- Where: on the back of a small robot's left upper arm, from elbow to shoulder; 2,000 a year, indoors.
- Datum: the outer face of the arm's rear plate at the elbow axis. The shoulder axis is 51 mm above.
- Plate: 1.5 mm thick and 22 mm wide, with four 2.0 mm holes on a 15 mm circle round the elbow axis. Between them, four screw heads stand 1.8 mm high.
- Shoulder: a cap of 11.8 mm radius sits at the same level, with a square end towards the body. The arm swings 180 degrees outward beside it.
- Wiring: a loom tied to the plate 26.5 mm above the elbow rises straight back. It needs a way 10 mm wide, and must stay in place when the cover comes off.
- Outer side: a servo socket, 4.7 mm high with its middle 31 mm above the elbow, must be hidden, as far as the arm's middle plane, 27 mm forward. A front cover does the other half.
- Load: handling only.

Only handling loads this cover, so it can push on. Four knurled pegs, 2.22 mm over their crests, crush into the 2.0 mm holes. They reach 1.35 mm into the 1.5 mm plate and don't show inside.

It is a shallow ABS tray, 3.3 mm high with a 1.2 mm wall. That leaves 2.1 mm inside, 0.3 mm over the screw heads. A notch at least 11 mm wide, open at the shoulder end, lets the loom rise past it. The cover therefore takes no pull from the wires and lifts off without unplugging them.

The upper edge slants from 15.5 mm below the shoulder axis on the outer side to 20.5 mm on the inner, clear of the cap and its square end. On the outer side a wing about 13 mm wide reaches down to the arm's middle plane and hides the socket. Beside the socket its upper edge lies 34 mm above the elbow, and the socket reaches 33.35 mm; an edge 2 mm lower would leave about 1.3 mm showing. The wing still clears the cap by over 4 mm. Its upper end runs into the cover's rounded corner, which would cut 0.2 mm into the edge of the plate, 11 mm from the arm's middle line, if the wing's inner side started 10.6 mm from that line at the rim. So it starts at 11.3 mm, and leans out to 11.8 mm at the middle plane. The mould's parting line steps round this wing, and the wing leans outward for draft. The front cover's designer is asked to raise the edge of that cover's wing by 2 mm and to give its inner side the same two sizes, so that the edges meet.

The model, in CadQuery:

```python
"""Left rear arm cover. The origin is on the shoulder axis, level with the plate's outer face: x points outward, y down to the elbow axis at 51, z backward."""

import math
import cadquery as cq

UPPER_ARM = 51
SHEET = 1.5
THIN_WALL = 1.2
DRAFT = math.tan(math.radians(1))
SERVO_SPAN = 51.1
HORN_Z = SERVO_SPAN / 2
CHEEK_Z = HORN_Z + SHEET
PEG_PCD = 15
PEG_D = 2.22


def box(x0, y0, x1, y1, z):
    return cq.Wire.makePolygon([cq.Vector(x0, y0, z), cq.Vector(x1, y0, z), cq.Vector(x1, y1, z), cq.Vector(x0, y1, z)], close=True)


def ring(pcd, start=0):
    return [(pcd / 2 * math.cos(math.radians(start + 90 * k)), pcd / 2 * math.sin(math.radians(start + 90 * k))) for k in range(4)]


PEG_HOLES = ring(PEG_PCD)


def serration(d, teeth):
    return [((d / 2 - 0.25 * (k % 2)) * math.cos(math.pi * k / teeth), (d / 2 - 0.25 * (k % 2)) * math.sin(math.pi * k / teeth)) for k in range(2 * teeth)]


def knurled_peg(top):
    """A knurled peg with a lead-in; its crests crush in the arm plate's hole."""
    lead_in = cq.Solid.makeCone(PEG_D / 2 - 0.3, PEG_D / 2 - 0.3 + 1.85 * 1.3, 1.85, cq.Vector(0, 0, -1.35))
    post = cq.Solid.makeCone(PEG_D / 2 + 0.15, PEG_D / 2 + 0.15 + top * 2 * DRAFT, top)
    return (
        cq.Workplane("XY")
        .polyline(serration(PEG_D, 6)).close()
        .extrude(-2)
        .intersect(cq.Workplane(obj=lead_in))
        .union(cq.Workplane(obj=post))
    )


def arm_cover_form(inset):
    end = UPPER_ARM + 13
    bottom = -CHEEK_Z - inset
    height = CHEEK_Z + 3.3
    spread = CHEEK_Z * DRAFT
    plan = cq.Wire.makePolygon(
        [cq.Vector(-13, 20.5, bottom), cq.Vector(13, 15.5, bottom), cq.Vector(13, end, bottom), cq.Vector(-13, end, bottom)],
        close=True,
    )
    plan = plan.fillet2D(12.9, [v for v in plan.Vertices() if v.Y > end - 1])
    plan = plan.fillet2D(3, [v for v in plan.Vertices() if v.Y < 21])
    return (
        cq.Workplane("XY", origin=(0, 0, bottom))
        .add(plan).toPending()
        .offset2D(spread - inset)
        .extrude(height, taper=math.degrees(math.atan(spread / height)))
        .faces(">Z").edges().fillet(1.6 - inset)
    )


def arm_cover_trim():
    """All below the rim but the wing that closes the arm's outer side."""
    # the wing's upper edge hides the servo's socket, and its inner side clears the plate's edge
    wing = cq.Solid.makeLoft([box(11.8, 17.5, 60, 29, -CHEEK_Z), box(11.3, 16.5, 61, 30.5, 0)], True)
    return (
        cq.Workplane("XY", origin=(0, 0, -60))
        .box(200, 240, 60, centered=(True, True, False))
        .cut(cq.Workplane(obj=wing))
    )


def loom_notch():
    return (
        cq.Workplane("XY", origin=(0, 19, -1))
        .sketch().rect(11, 38).vertices().fillet(5).finalize()
        .extrude(6, taper=-3)
    )


part = arm_cover_form(0).cut(arm_cover_form(THIN_WALL)).cut(arm_cover_trim())
# the loom rises from the arm plate through a notch, so the cover takes no pull and comes off without it
part = part.cut(loom_notch())

peg = knurled_peg(2.5)
for x, y in PEG_HOLES:
    part = part.union(peg.translate((x, y + UPPER_ARM, 0)))

result = part
```
